Argon, up to 100 sccm, has to enter an ion source's discharge space through its rear plate. Design the inlet.

All lengths count from the plate's inner face, the one toward the discharge.
- The plate is magnetic stainless steel, 6 mm thick, with a 12 mm hole for the inlet.
- Behind it, on the same axis, a ceramic isolator ends 57 mm back. Its compression fitting takes 15 mm of 6.35 mm tube.

The discharge is hot, and whatever looks straight into the gas line gets coated and may strike an arc down it, so there must be no straight view from the discharge into the tube. The inlet must stay in place without screws that could come loose. Everything is in high vacuum. Ten a year.

I make the whole inlet in one piece of 304: tube end, shank and head, turned from 25 mm bar. That saves a joint in the gas line.

The tube end is 6.35 mm thick and 17 mm long, so 15 mm go into the fitting. The shank is 11.9 mm, which centres the inlet in the plate's 12 mm hole. The head, 24 mm across and 10 mm high, rests on the inner face and is welded there.

A 4 mm bore runs up from the tube end and stops 3 mm short of the head's top. Gas leaves through a 3.5 mm cross hole, 4 mm above the plate, to both sides. So the discharge sees only a closed head, and no straight line leads from it down the bore. The two mouths together have half as much area again as the bore.

The bore is 79 mm deep, about 20 times its width, so it is gun-drilled.

The model, in build123d:

```python
"""Gas distributor. z points into the discharge; the plate's inner face lies at z = 167, not at 0."""

from build123d import *

MIDDLE = ((0, 0),)
CUT = Mode.SUBTRACT
MOUNT_Z = 130
INSULATOR_L = 25
POLE_T = 6
POLE_Z = MOUNT_Z + 6 + INSULATOR_L
PLANES = {"X": (Plane.YZ, 1), "Y": (Plane.XZ, -1), "Z": (Plane.XY, 1)}  # places across X are (y, z), across Y (x, z)


def across(axis, at):
    plane, sign = PLANES[axis]
    return plane.offset(sign * at)


def outline(points, plane=Plane.XY):
    """A closed sketch through corners (u, v) or (u, v, radius)."""
    with BuildSketch(plane, mode=Mode.PRIVATE) as sketch:
        Polygon(*[p[:2] for p in points], align=None)
        for u, v, r in (p for p in points if len(p) == 3):
            fillet(sketch.vertices().sort_by_distance((u, v, 0))[0], r)
    return sketch.sketch


def turned(points, mode=Mode.ADD):
    """A half section of (radius, z) revolved about z."""
    revolve(outline(points, Plane.XZ), Axis.Z, mode=mode)


def rod(d, a, b, at=MIDDLE, axis="Z", mode=Mode.ADD, place=Location()):
    with Locations([place * Location(across(axis, (a + b) / 2)) * Pos(u, v) for u, v in at]):
        Cylinder(d / 2, abs(b - a), mode=mode)


def drill(d, a, b, at=MIDDLE, axis="Z", place=Location()):
    rod(d, a, b, at, axis, CUT, place)


with BuildPart() as part:
    face = POLE_Z + POLE_T
    turned([(2, 95), (3.175, 95), (3.175, 112), (5.95, 112), (5.95, face), (12, face), (12, face + 10), (0, face + 10), (0, face + 7), (2, face + 7)])
    drill(3.5, -12, 12, [(0, face + 4)], "X")

result = part.part
```
